Under the black mask of a robot vacuum's clock, each mark has its own LED on a circuit board. Design the piece between board and mask that keeps each LED's light to its own mark.

Datum: middle of the display, x right, y up, mm. The mask's pocket is 73.9 x 35.9 with 2 corners; board and diffuser film are 9.8 apart.

- Four digits, 8 x 15 between the middles of their outer bars, slanted 5°, at x ±7.4 and ±19, y 7. Their bars are 5.6 x 1.4.
- Two colon dots at x 0, y 10 and 4.
- Key rings 11, 13 and 11 wide at x -22, 0 and 22, y about -10, each round a 9 touch spring.
- Rings 9.5 wide at (±31.5, 10).
- Lamps 3 and 8 long at (-31.5, 1.5) and (31, 1.5).

Indoors, no load. 60,000 a year.

The task is walls: thin enough to fit between neighbouring bars, closed enough to stop stray light. I mould one block of white ABS, 73.6 x 35.6 x 9.8 mm, with a through cell for every mark. White walls scatter the light up to the film.

Each bar gets a six-sided cell, 6 mm long and 2.4 mm wide, so the pointed ends of neighbours meet with a wall between them. The space inside each digit is cored out too; solid blocks there would sink and pull the thin walls out of line. The same goes for the digits' corners and waists, where the solid would be up to 4.8 mm across, between the tops of neighbouring digits. Small cells core it out between the digits, and at the outer digits the cells of rings and lamps reach into it. Four notches in the top edge thin the wall over the digits, which would be 2.1 mm. This leaves walls of 1.0 to 1.4 mm at the film, the thinnest along the block's outer edge.

Walls between the large cells are 1.1 mm at the film and thicken to 1.3 mm at the board, which is the draft that lets the mould's blades pull out. The cells for the outer keys are 11.8 x 13.9 mm, so a 9 mm touch spring stands free in them.

The 9.5 mm rings reach x ±36.25 and their cells end at ±35.7, so an outer wall of full height would darken 0.55 mm of each ring's outer side, half the width of its line. Beside these two cells the outer wall stops 3 mm below the film, so that light reaches the whole ring; there the mask's own black wall keeps it in.

The block needs no fastening: board and mask trap it.

The part in FreeCAD (millimetres):

```python
"""Light reflector. The display's middle is at x 0, y 96; z rises from the board at 67 to the film at 76.8."""

import FreeCAD as App
import Part
from FreeCAD import Vector
from math import radians, tan

DRAFT = 0.6
SIDES = (1, -1)
TOP = 80
LID_FACE = 2
DIGIT_XS = (-19, -7.4, 7.4, 19)
DIGIT_Y = 103
DIGIT_W = 8
DIGIT_H = 15
DIGIT_SLANT = 5
DISPLAY_Y = 96
DISPLAY_SEAT = 67
MASK_TOP, MASK_SKIN, FILM, CELL_WALL = TOP - LID_FACE, 1, 0.2, 1.1  # the shut lid lies on the mask
CELL_TOP = MASK_TOP - MASK_SKIN - FILM
CELLS_SIZE = (73.6, 35.6)


def rect(x0, x1, y0, y1, r=0):
    x0, x1 = sorted((x0, x1))
    return outline((x0, y0), (x1, y0), (x1, y1), (x0, y1), r=r)


def panel(w, h, at=(0, 0), r=0):
    return rect(at[0] - w / 2, at[0] + w / 2, at[1] - h / 2, at[1] + h / 2, r)


def outline(*points, r=0):
    """A convex outline: its corners, counterclockwise, and their radius."""
    return [Vector(x, y, 0) for x, y in points], r


def section(sketch, z, inset=0):
    """The wire of an outline at height z, with its sides moved inwards by the inset."""
    points, r = sketch
    corners, arcs = [], []
    for i, point in enumerate(points):
        u = (point - points[i - 1]).normalize()
        v = (points[(i + 1) % len(points)] - point).normalize()
        inward = (v - u) * (1 / u.cross(v).z)
        if r:
            center = point + inward * r + Vector(0, 0, z)
            radius = r - inset
            start = center + Vector(u.y, -u.x, 0) * radius
            middle = center - inward * (radius / inward.Length)
            end = center + Vector(v.y, -v.x, 0) * radius
            arcs.append((start, middle, end))
        else:
            corners.append(point + inward * inset + Vector(0, 0, z))
    if not r:
        return Part.makePolygon(corners + corners[:1])
    edges = []
    for i, arc in enumerate(arcs):
        edges.append(Part.Arc(*arc).toShape())
        edges.append(Part.LineSegment(arc[2], arcs[(i + 1) % len(arcs)][0]).toShape())
    return Part.Wire(edges)


def pad(sketch, z0, z1, draft=DRAFT):
    """Extrudes a sketch from z0 to z1; it narrows by the draft as it goes."""
    inset = abs(z1 - z0) * tan(radians(draft))
    return Part.makeLoft([section(sketch, z0), section(sketch, z1, inset)], True, True)


def sided(box, side):
    return side * box[0], side * box[1], *box[2:]


def light_cells():
    """A cell under each bar, dot, sign, lamp and key; the others keep the walls even."""
    w, h, slant = DIGIT_W / 2, DIGIT_H / 2, tan(radians(DIGIT_SLANT))
    bar = [(-3, 0), (-1.8, -1.2), (1.8, -1.2), (3, 0), (1.8, 1.2), (-1.8, 1.2)]

    def slanted(x, points):
        return outline(*[(x + u + v * slant, DIGIT_Y + v) for u, v in points])

    def block(half, high, level):
        return [(-half, level - high), (half, level - high), (half, level + high), (-half, level + high)]

    shapes = [[(u, v + level) for u, v in bar] for level in (-h, 0, h)]
    shapes += [[(a * w - v, b * h / 2 + u) for u, v in bar] for a in SIDES for b in SIDES]
    shapes += [block(1.7, 1.45, b * h / 2) for b in SIDES]
    shapes += [block(2.2, 1, h + 3.3)]  # a notch in the top edge, over the upper bar
    cells = [slanted(x, shape) for x in DIGIT_XS for shape in shapes] + [slanted(0, block(1.1, 2, b * h / 2)) for b in SIDES]
    for x, flat in ((-13.2, 0.3), (0, 1.9), (13.2, 0.3)):  # cores between the digits, at their feet, waists and tops
        halves = ([(flat + 1.4, -8.7), (flat + 1.4, -8.3), (flat, -6.9)], [(flat, -0.6), (flat + 0.6, 0), (flat, 0.6)],
                  [(flat, 6.9), (flat + 2.2, 9.1), (flat + 2.2, 9.7)])
        cells += [slanted(x, half + [(-u, v) for u, v in half[::-1]]) for half in halves]
    edge, low, high = CELLS_SIZE[0] / 2 - CELL_WALL, DISPLAY_Y - CELLS_SIZE[1] / 2 + CELL_WALL, DISPLAY_Y + CELLS_SIZE[1] / 2 - CELL_WALL
    row, split = DIGIT_Y - h - 1.2 - CELL_WALL, 100
    boxes = [(8, 15, low, row), (16.1, 27.9, low, row), (29, edge, low, row),
             (26, edge, row + CELL_WALL, split - CELL_WALL / 2), (26, edge, split + CELL_WALL / 2, high)]
    return cells + [rect(-6.9, 6.9, low, row, 1)] + [rect(*sided(box, side), 1) for box in boxes for side in SIDES]


def cell_reaches():
    """The cells of signs and lamps reach into the outer digits' corners and waists. Each piece is convex, and is cut by itself."""
    slant = tan(radians(DIGIT_SLANT))
    sign = [(25.3, -2.3), (29, -2.3), (29, 7), (25.3, 7)], [(23.9, 0), (25.9, -2), (25.9, 2)], [(22.4, 9), (29, 2.4), (29, 9.55), (22.4, 9.55)]
    lamp = [(25.3, -7), (29, -7), (29, -3.7), (25.3, -3.7)], [(22.85, -8.55), (29, -8.55), (29, -4), (27.4, -4)]
    return [outline(*[(side * u + v * slant, DIGIT_Y + v) for u, v in piece][::side]) for piece in sign + lamp for side in SIDES]


reflector = pad(panel(*CELLS_SIZE, (0, DISPLAY_Y), 2), DISPLAY_SEAT, CELL_TOP)
reflector = reflector.cut([pad(cell, CELL_TOP, DISPLAY_SEAT) for cell in light_cells()])
for reach in cell_reaches():
    reflector = reflector.cut(pad(reach, CELL_TOP, DISPLAY_SEAT))
# The outer wall stops short of the film beside the signs, whose rings reach over it
for side in SIDES:
    reflector = reflector.cut(pad(rect(*sided((35, 38, 101.6, 111.6), side)), CELL_TOP, CELL_TOP - 3))

result = reflector.removeSplitter()
Part.show(result)
```
